- A bumper for one rotor of a toy quadcopter: in a slow, level bump it meets a flat wall before the blades do.
- Walls may come from up to 55° either side of the arm's outward line.
- Datum in mm: rotor axis, ground z = 0, angles from the arm's outward line.
- Blades: radius 41, tips at z = 42 to 43; nearer the hub they come down to z = 37.
- The next rotor's axis is 88 away.
- Seat: a ledge at z = 22, from radius 4.9 to the pod's edge at 9, over ±58°. Two round holes, 1.6 wide and 2.7 deep, at radius 6.4 and ±34°.
- The owner pulls it off and replaces it by hand.
- As light as possible; 200,000 a year.

The rim's outer radius is 44.5 mm, and the arc covers 35.4° to each side. For a wall at 55° its end still reaches 44.5 · cos(55° − 35.4°) = 41.9 mm, 1 mm beyond the blades. An arc of only 30° would reach 40.3 mm and let them touch first.

PP bends and returns, and it is light. The rim is 1.4 x 2.6 mm, centred at z = 36.2, below the blades. Two curved struts of 1.5 x 1.7 mm carry it. They are the weak spot: 1 N down on the rim gives about 1 · 35 / (2 · 0.63) = 28 MPa at their roots, near PP's yield. So it softens slow bumps only.

The pegs are square, 1.35 mm, with rounded corners 1.7 mm across. Only those corners crush in the 1.6 mm holes, so a hand can press them in. A notch 0.7 mm high lets a fingernail lift the base.

The model, in CadQuery:

```python
"""Guard."""

import math
import cadquery as cq

PLAY = 0.1  # between mouldings that lie in each other
POD_R = 9
GUARD_R, GUARD_Z, GUARD_T, GUARD_H, GUARD_SPAN = 43.8, 36.2, 1.4, 2.6, 34
STRUT = [(7, 23), (27, 26), (GUARD_R, 35.9)]
STRUT_W, STRUT_H, ROD_EDGE_R = 1.5, 1.7, 0.4
SEAT_R, SEAT_Z, SEAT_SPAN, BASE_TOP = 4.9, 22, 58, 24.1
PEG_R, PEG_D, PEG_L = 6.4, 1.6, 2.7
PEG_FLATS, PEG_PRESS = 1.35, 0.1  # the pegs are square, and only their round corners crush in the holes
NOTCH_R, NOTCH_SPAN, NOTCH_H = 7.2, 16, 0.7  # for a fingernail


def turned(profile, span=180):
    """A profile (r, z) turned about z, by span to each side of +x."""
    return (
        cq.Workplane("XZ")
        .polyline(profile)
        .close()
        .revolve(2 * span, (0, 0, 0), (0, 1, 0))
        .rotate((0, 0, 0), (0, 0, 1), -span)
    )


def rounded(width, height):
    return cq.Sketch().rect(width, height).vertices().fillet(ROD_EDGE_R)


PEGS = [(PEG_R * math.cos(math.radians(GUARD_SPAN)), way * PEG_R * math.sin(math.radians(GUARD_SPAN))) for way in (1, -1)]


def make_guard():
    r, tip = (PEG_D + PEG_PRESS) / 2, SEAT_Z - PEG_L
    peg = turned([(0, tip), (r - 0.3, tip), (r, tip + 0.3), (r, SEAT_Z), (0, SEAT_Z)]).intersect(
        cq.Workplane(origin=(0, 0, tip)).rect(PEG_FLATS, PEG_FLATS).extrude(PEG_L)
    )

    path = cq.Workplane("XZ").moveTo(*STRUT[0]).threePointArc(STRUT[1], STRUT[2])
    start = cq.Plane(origin=(STRUT[0][0], 0, STRUT[0][1]), xDir=(0, 1, 0), normal=path.val().tangentAt(0))
    strut = cq.Workplane(start).placeSketch(rounded(STRUT_W, STRUT_H)).sweep(path)

    span = GUARD_SPAN + 1.4
    guard = (
        cq.Workplane("XZ")
        .placeSketch(rounded(GUARD_T, GUARD_H).moved(cq.Location((GUARD_R, GUARD_Z, 0))))
        .revolve(2 * span, (0, 0, 0), (0, 1, 0))
        .rotate((0, 0, 0), (0, 0, 1), -span)
    )
    for angle in (GUARD_SPAN, -GUARD_SPAN):
        guard = guard.union(strut.rotate((0, 0, 0), (0, 0, 1), angle))
    guard = guard.union(turned([(SEAT_R + PLAY, SEAT_Z), (POD_R - 0.3, SEAT_Z), (POD_R - 0.3, STRUT[0][1] + 0.2), (POD_R - 1.2, BASE_TOP), (SEAT_R + PLAY, BASE_TOP)], SEAT_SPAN - 1))
    guard = guard.cut(turned([(NOTCH_R, SEAT_Z), (POD_R, SEAT_Z), (POD_R, SEAT_Z + NOTCH_H), (NOTCH_R + PLAY, SEAT_Z + NOTCH_H)], NOTCH_SPAN))
    for x, y in PEGS:
        guard = guard.union(peg.translate((x, y, 0)))
    return guard


result = make_guard()
```
